A serving robot's touch screen sits in a housing on top of a hollow metal column. This part joins the two. Measure from the column's front face (y = 0, positive to the rear) and its lower pair of bolt holes (z = 0).

- Column: M6 threads at x ±38, z 0 and 32. It ends at z 57.
- Housing: 1.5 kg with the screen. Its flat back leans 40° rearward from vertical, and meets the plane y = 0 at z 118.
- In that back, measured up the slope from there: 4.5 mm holes at x ±34, at 19 and 67, reached only from inside the housing; and a 36 mm cable opening at x 0, at 43.
- Cables rise out of the column into that opening.
- A loudspeaker, 33 mm across, reaches back through y = 0 at z 74.
- A guest may push with 100 N on the housing's top edge, at z 260.
- 2,000 a year, indoors.

Two flat seats at an angle of 40° ask for a plate with a single bend. Laser-cut mild steel, 4 mm thick, does it without a tool of its own. The lower leg bolts to the column's front, and the upper leg leans back over the column's open end to carry the housing.

The housing's screws come from inside, where no nut could be held behind. So the upper leg has M4 threads, one diameter long. Its cable hole is 48 mm, 6 mm wider all round than the housing's, to keep the cables off the steel's edge. A margin of 2 mm wouldn't be enough: the cables rise upright through a leaning plate, and its 4 mm shift them 4 / tan 40° = 4.8 mm along the slope. A cable on the lower rim of the housing's opening would rub on the steel below it. With 6 mm, 1.2 mm remain along the slope, so it passes 1.2 × sin 40° = 0.8 mm clear, which also covers the 0.25 mm by which the housing can slip on its screws. The 52 mm of steel left beside the hole see 79 N/mm² under the push described below.

A 44 mm hole clears the loudspeaker. It lies above the column's end, where nothing backs the plate, and so makes the weakest section: 56 mm remain of 100. The push gives 100 N × 186 mm = 18.6 N·m there, or 125 N/mm², about half the steel's yield. A thinner 3 mm plate would reach 221 N/mm², too near 235.

Zinc plating is enough under the covers.

The model, in CadQuery:

```python
"""Head bracket, in the whole robot's coordinates: the column's front face is at y = 146, and the lower bolt holes are at z = 1040."""

import math
import cadquery as cq

SIDES = (-1, 1)  # left and right
CLEAR = {3: 3.4, 4: 4.5, 5: 5.5, 6: 6.6}  # clearance holes, ISO 273 medium
BOLT_X = 38
SPEAKER_Z = 1114
SPINE_Y0 = 146
HEAD_T = 37
HEAD_LEAN = 40
HEAD_Y = 154.5
HEAD_Z = 1225.5
HEAD_SCREWS, HEAD_LOOM_Y, HEAD_LOOM_D = [(x, y) for x in (-34, 34) for y in (-38, 10)], -14, 36
HEAD_BRACKET_HALF = 50
HEAD_BOLT_Z = (1040, 1072)
BRACKET_T = 4
HEAD_PLANE = cq.Plane(
    origin=(0, HEAD_Y, HEAD_Z),
    xDir=(1, 0, 0),
    normal=(0, -math.cos(math.radians(HEAD_LEAN)), math.sin(math.radians(HEAD_LEAN))),
)


def tan(degrees):
    return math.tan(math.radians(degrees))


t, half, lean = BRACKET_T, HEAD_BRACKET_HALF, math.radians(HEAD_LEAN)
back = HEAD_PLANE.toWorldCoords((0, 0, -HEAD_T))
corner = back.z + (SPINE_Y0 - t - back.y) / math.tan(lean)
low = HEAD_BOLT_Z[0] - 12
inner_corner = corner - t * tan(HEAD_LEAN / 2)
leg = 80 + 2 * t * tan(HEAD_LEAN / 2)  # from the sharp outer corner to the tip
tip_y, tip_z = SPINE_Y0 - t + leg * math.sin(lean), corner + leg * math.cos(lean)

# the folded sheet, seen from the side
bracket = (
    cq.Workplane("YZ")
    .polyline([
        (SPINE_Y0 - t, low),
        (SPINE_Y0 - t, corner),
        (tip_y, tip_z),
        (tip_y + t * math.cos(lean), tip_z - t * math.sin(lean)),
        (SPINE_Y0, inner_corner),
        (SPINE_Y0, low),
    ])
    .close()
    .extrude(half, both=True)
)

# rounded corners at the foot and at the tip
bracket = bracket.edges("|Y").fillet(4)
bracket = bracket.edges(cq.selectors.ParallelDirSelector(HEAD_PLANE.zDir)).fillet(4)

# the bend, of inner radius t
bracket = bracket.edges(cq.selectors.NearestToPointSelector((0, SPINE_Y0 - t, corner))).fillet(2 * t)
bracket = bracket.edges(cq.selectors.NearestToPointSelector((0, SPINE_Y0, inner_corner))).fillet(t)

# column bolts and speaker
column_face = cq.Workplane("XZ", origin=(0, SPINE_Y0, 0))
bracket = (
    bracket.copyWorkplane(column_face)
    .pushPoints([(s * BOLT_X, z) for s in SIDES for z in HEAD_BOLT_Z])
    .circle(CLEAR[6] / 2)
    .cutBlind(t)
)
bracket = bracket.copyWorkplane(column_face).center(0, SPEAKER_Z).circle(44 / 2).cutBlind(t)

# head screws and loom
head_back = cq.Workplane(HEAD_PLANE).workplane(offset=-HEAD_T)
bracket = bracket.copyWorkplane(head_back).pushPoints(HEAD_SCREWS).circle(4 / 2).cutBlind(-t)
bracket = (
    bracket.copyWorkplane(head_back)
    .center(0, HEAD_LOOM_Y)
    .circle((HEAD_LOOM_D + 12) / 2)  # upright cables shift 4.8 along the slope within the plate
    .cutBlind(-t)
)

result = bracket
```
